Design the outer cover of the fixed deck on a benchtop pipetting instrument, 400 a year. Measure x from the deck's middle, y rearward from the front face of a column that travels behind the deck, and z up from the bench.

Inside are a base plate, 412 mm wide with its front at y = -150 and its top at z = 20, which narrows to 392 mm at y = -6 and runs on rearward under the column, and a deck plate, 314 x 122 mm with its top at z = 67, on which the cover rests. The front feet, 24 mm across at x = -197 and 197, y = -141, reach up to z = 10.3 under the cover's edge. Two plate carriers bear on that deck plate through blocks of 122 x 88 mm, centred at x = -96 and 64, y = -67; their rims, 5 mm wider all round, hold the cover down at z = 70. Above z = 73 the carriers slide rearward as far as y = -5.25. An arm of the column, 8 mm thick from z = 38.5 to 46.5 where it enters from the rear, sweeps x = -160 to 150. A USB type B socket faces right at y = -63, z = 59. Fingers must stay out, spills must not run off toward the column, and the surface is wiped with ethanol.

Everything inside hangs below z = 67, so one shell with a 3 mm roof closes it at z = 70. I mould it in ABS and paint it. The walls are 3 mm thick with 0.6° of draft, and the cavity lifts off the top.

The shell is 420 mm wide, which leaves about 0.9 mm beside the base plate, and its rear face stays 1 mm in front of the column's plane. Two windows of 122.6 x 88.6 mm let the carriers' blocks through to the deck plate, so the plastic need not carry the load on the plates.

The rear wall is open up to z = 47.2 over 334 mm, for the arm and its overtravel; a separate sill must close what lies below the arm. Over that sill, whose top is at z = 37.8, the slot is 9.4 mm high. This stops the 12 mm test finger, but a slim fingertip still goes in beside the arm, so fingers are not wholly kept out. The arm itself takes 8 mm, so a lower slot is no cure: the column's drive must stay limited to 70 N, to spare a finger caught between the arm and the slot's end. Up to z = 20.5 the wall is open over 397 mm, where the base plate passes through. Along the rear edge a lip, 400 mm long and 4.5 mm high, turns spills back. It clears the carriers at their rearmost by 0.4 mm, of which the play in the windows can take 0.3 mm. The 0.1 mm left is too little for paint and for a lip that may bow in moulding, so the carriers may rub on it. The lip must move 0.4 mm rearward, which leaves 0.5 mm; its foot still stands on the roof's rounded edge there.

A slide forms the USB opening of 13.5 x 12 mm. Another forms a recess of 85 x 30 mm, 0.2 mm deep, in the front for the type label.

The part in OpenSCAD (millimetres):

```openscad
// Deck housing.

$fn = 96;
eps = 0.01;

HEAD_Y = -67;  // centre line of head and nests, from the column's front
PLATE_TOP = 20;
PLATE_HALF = 196;
DECK_HALF = 210;
DECK_FRONT = -154.5;
DECK_REAR = -1;
DECK_Z = 10.5;
DECK_TOP = 70;
DECK_WALL = 3;
DECK_DRAFT = 0.6;
DECK_FRONT_R = 11;
DECK_REAR_R = 5;
DECK_EDGE_R = 3.5;
DECK_MOUTH_HALF = 167;
DECK_MOUTH_Z = [37.8, 47.2];  // the slot for the column's tongue and the buffers' stroke, over the sill; 9.4 high, too narrow for the 12 mm test finger
LIP_HALF = 200;
LIP_Y = DECK_REAR - 2.9;
LIP_T = 2.2;
LIP_Z = [DECK_TOP - 1.5, DECK_TOP + 4.5];
BADGE_X = [76, 161];  // recess for the type label
BADGE_Z = [22, 52];
BADGE_DEPTH = 0.2;
PORT_Y = -63;  // USB type B
PORT_Z = 59;
PORT_W = 13.5;
PORT_H = 12;
NEST_XS = [-96, 64];
PAD_L = 132;  // slide pad under the nest
PAD_W = 98;
PAD_RIM = 5;

function both(half, middle = 0) = [middle - half, middle + half];
function size(span) = span[1] - span[0];

// Extrudes a profile over span: (y, z) along "x", (x, z) along "y", (x, y) along "z".
module prism(axis, span) {
    if (axis == "x")
        translate([span[0], 0, 0]) rotate([90, 0, 90]) linear_extrude(size(span)) children();
    else if (axis == "y")
        translate([0, span[1], 0]) rotate([90, 0, 0]) linear_extrude(size(span)) children();
    else
        translate([0, 0, span[0]]) linear_extrude(size(span)) children();
}

// A block between the given faces, with the edges along axis rounded by r.
module slab(x, y, z, r, axis = "z") {
    u = axis == "x" ? y : x;
    v = axis == "z" ? y : z;
    span = axis == "x" ? x : axis == "y" ? y : z;
    prism(axis, span)
        offset(r = r) offset(delta = -r)
            translate([u[0], v[0]]) square([size(u), size(v)]);
}

// A drafted corner post of radius r at its foot, with its top edge rounded by edge_r.
module deck_corner(r, height, edge_r, below) {
    draft = tan(DECK_DRAFT);
    arc_x = r - (height - edge_r) * draft - edge_r / cos(DECK_DRAFT);
    steps = 24;
    rotate_extrude()
        polygon(concat(
            [[0, -below], [r + below * draft, -below]],
            [for (i = [0 : steps])
                let (a = DECK_DRAFT + (90 - DECK_DRAFT) * i / steps)
                [arc_x + edge_r * cos(a), height - edge_r + edge_r * sin(a)]],
            [[0, height]]
        ));
}

// The deck housing as a solid, or with inset the room inside it; below lengthens it downwards.
module deck_form(inset, below = 0) {
    height = DECK_TOP - inset - DECK_Z;
    hull()
        for (side = [-1, 1]) {
            translate([side * (DECK_HALF - DECK_FRONT_R), DECK_FRONT + DECK_FRONT_R, DECK_Z])
                deck_corner(DECK_FRONT_R - inset, height, DECK_EDGE_R - inset, below);
            translate([side * (DECK_HALF - DECK_REAR_R), DECK_REAR - DECK_REAR_R, DECK_Z])
                deck_corner(DECK_REAR_R - inset, height, DECK_EDGE_R - inset, below);
        }
}

module badge() {
    difference() {
        slab(BADGE_X, both(DECK_WALL / 2, DECK_FRONT), BADGE_Z, r = 2, axis = "y");
        translate([0, BADGE_DEPTH, 0]) deck_form(0);
    }
}

module spill_lip() {
    hull()
        for (side = [-1, 1])
            translate([side * (LIP_HALF - LIP_T / 2), LIP_Y, LIP_Z[0]])
                cylinder(h = size(LIP_Z), r1 = LIP_T / 2, r2 = LIP_T / 2 - size(LIP_Z) * tan(2));
}

module mouth() {
    sill = PLATE_TOP + 0.5;
    top = DECK_MOUTH_Z[1];
    foot = DECK_MOUTH_HALF + 0.5 * (top - DECK_Z) / (top - sill);  // the slot's leaning sides, carried on down to DECK_Z
    polygon([
        [-PLATE_HALF - 2.6, DECK_Z - 1], [PLATE_HALF + 2.6, DECK_Z - 1],
        [PLATE_HALF + 2.3, sill], [-PLATE_HALF - 2.3, sill]
    ]);
    offset(r = 2) offset(delta = -2)
        polygon([
            [-foot, DECK_Z], [foot, DECK_Z],
            [DECK_MOUTH_HALF, top], [-DECK_MOUTH_HALF, top]
        ]);
}

module housing() {
    difference() {
        union() {
            difference() {
                deck_form(0);
                deck_form(DECK_WALL, below = 1);
                badge();
            }
            spill_lip();
        }
        prism("y", [DECK_REAR - 2 * DECK_WALL, DECK_REAR + 1]) mouth();
        for (x = NEST_XS)  // windows under the nests
            slab(both(PAD_L / 2 - PAD_RIM + 0.3, x), both(PAD_W / 2 - PAD_RIM + 0.3, HEAD_Y),
                 [DECK_TOP - DECK_WALL - eps, DECK_TOP + eps], r = 4);
        slab(both(2 * DECK_WALL, DECK_HALF), both(PORT_W / 2, PORT_Y), both(PORT_H / 2, PORT_Z), r = 0.8, axis = "x");
    }
}

housing();
```
